On the 2 mm sheet roof of a robot's hood stands an arched tube that leads in the 18 mm mains cable, and when the cable catches it levers on the roof with 143 N m. The tube's round foot has four M6 screws on a 66 mm circle, at 45 degrees to the machine's axis; the roof is flat from 100 mm ahead of the tube's axis to 58 mm behind it, and 68 mm ahead a stop button's nut, 27 mm across flats, is tightened from below. Something under the roof has to take the screws and spread this load, and to let the cable through in a bought grommet for a 32 mm hole, on 40 machines a year.

Thin sheet would dimple under four screws, so a stiff plate goes beneath it. The levering puts 143 / 0.0467 = 3.1 kN on one pair of screws, about 1.5 kN each, which a 6 mm plate with tapped M6 holes holds without loose nuts.

The plate is 160 mm wide and 149 mm long and reaches to within 5 mm of the fold at each end of the flat roof. The load thus arrives near the folds, where the sheet is stiff, and not in its middle.

The button's nut falls inside this outline. A notch of 22 mm radius, open to the front edge, goes round it and leaves room for a tube spanner. The 32 mm hole in the middle takes the cable's grommet.

S355 is laser-cut in one pass, welded under the roof, and tapped and painted afterwards.

CAD program (FreeCAD, mm):

```python
"""Guide backing. It spans the hood's roof from fold to fold and takes a pull on the cable; its notch clears the stop button's nut"""

import math
import FreeCAD as App
import Part
from FreeCAD import Vector

HOOD_TOP = 810
STOP_BUTTON_AT = (0, 542)
GUIDE_D = 32
GUIDE_FOOT_T = 6
GUIDE_SCREW_CIRCLE = 66
BACKING_HALF = 80
BACKING_ENDS = (-95, 54)
BACKING_NOTCH = 22
GUIDE_PATH = [(610, HOOD_TOP + GUIDE_FOOT_T), (610, 925), (770, 1122), (1086, 1040), (1086, 890)]


def polar(r, degrees):
    return Vector(r * math.cos(math.radians(degrees)), r * math.sin(math.radians(degrees)), 0)


def circle_of(d, count, start=0):
    return [polar(d / 2, start + 360 * k / count) for k in range(count)]


def rounded(x0, y0, x1, y1, r, height):
    box = Part.makeBox(x1 - x0, y1 - y0, height, Vector(x0, y0, 0))
    upright = [e for e in box.Edges if e.BoundBox.ZLength > height / 2]
    return box.makeFillet(r, upright)


GUIDE_SCREWS = circle_of(GUIDE_SCREW_CIRCLE, 4, 45)

x, y, r = STOP_BUTTON_AT[0], STOP_BUTTON_AT[1] - GUIDE_PATH[0][0], BACKING_NOTCH
part = rounded(-BACKING_HALF, BACKING_ENDS[0], BACKING_HALF, BACKING_ENDS[1], 8, GUIDE_FOOT_T)

right, top, left = Vector(x + r, y, 0), Vector(x, y + r, 0), Vector(x - r, y, 0)
low_left, low_right = Vector(x - r, y - 2 * r, 0), Vector(x + r, y - 2 * r, 0)
notch = Part.Wire([
    Part.Arc(right, top, left).toShape(),
    Part.LineSegment(left, low_left).toShape(),
    Part.LineSegment(low_left, low_right).toShape(),
    Part.LineSegment(low_right, right).toShape(),
])
part = part.cut(Part.Face(notch).extrude(Vector(0, 0, GUIDE_FOOT_T)))

part = part.cut(Part.makeCylinder(GUIDE_D / 2, GUIDE_FOOT_T))
for spot in GUIDE_SCREWS:
    part = part.cut(Part.makeCylinder(6 / 2, GUIDE_FOOT_T, spot))

result = part
Part.show(result)
```
